A gas relay stands on the cover of an oil-filled transformer. Between the two goes this part, which gives the relay a flat, oil-tight seat.

- Below: cover of 8 mm mild steel with an opening of 40. Gas from the tank must rise through without being caught under a ledge.
- Above: relay foot, 90 across and 12 thick, bore 40, with four M6 x 25 bolts on a circle of 74, at 45° to the tank's length. Washers are 1.6 thick.
- Gasket: 88 outside, 40 inside, squeezed from 2.5 to 2.
- Sideways, lifting lugs leave 190 free.
- Oil stands in the passage at all times, at up to 11.7 kPa plus its own head. None may reach the bolts.
- The seat's joint with the cover must not disturb the sealing face.
- Outdoors, -25 to 40 °C, top oil up to 100 °C. 400 a year.

The bolts need thread, yet the 8 mm cover is too thin for blind holes, and through holes would let oil climb along the threads.

- **Height 17:** a bolt 25 long passes washer, foot and gasket (15.6) and enters the seat by 9.4. The thread is 11 deep, and with the drill's run-out the hole ends at 14.5. That leaves 2.5 of solid steel beneath it.
- **Bore 40:** the same as the cover's opening and the relay's, so the passage has no ledge where gas could collect.
- **Outside 90:** it matches the relay's foot and leaves 5 mm of steel outside the M6 threads.
- **Sealing face:** it lies 17 above the cover, away from the weld round the foot. Its edges are chamfered by 0.5.
- **S235:** it welds to the cover without special filler.
- **Process:** turned from thick tube, which saves boring out the 40, then drilled and tapped in a jig.

The model, in CadQuery:

```python
"""Relay seat."""

import cadquery as cq

RELAY_FOOT_D = 90
RELAY_BORE = 40
RELAY_SEAT_H = 17
RELAY_BOLT_R = 37
RELAY_SEAT_THREAD = (6, 1, 11)  # diameter, pitch, depth; blind, so that no oil creeps up the bolts


def tapped(d, pitch, deep):
    """A blind thread from z = 0 down."""
    # the core runs two pitches deeper and ends in the drill's point
    major, core, floor = d / 2, (d - pitch) / 2, -deep - 2 * pitch
    return (
        cq.Workplane("XZ")
        .polyline([(0, 0), (major, 0), (major, -deep), (core, -deep), (core, floor), (0, floor - 0.6 * core)])
        .close()
        .revolve(360, (0, 0), (0, 1))
    )


thread = tapped(*RELAY_SEAT_THREAD).val()
bolts = (
    cq.Workplane("XY", origin=(0, 0, RELAY_SEAT_H))
    .polarArray(RELAY_BOLT_R, 45, 360, 4)
    .eachpoint(lambda loc: thread.moved(loc), True)
)

seat = (
    cq.Workplane("XY")
    .circle(RELAY_FOOT_D / 2)
    .circle(RELAY_BORE / 2)
    .extrude(RELAY_SEAT_H)
    .faces(">Z")
    .edges()
    .chamfer(0.5)
    .cut(bolts)
)

result = seat
```
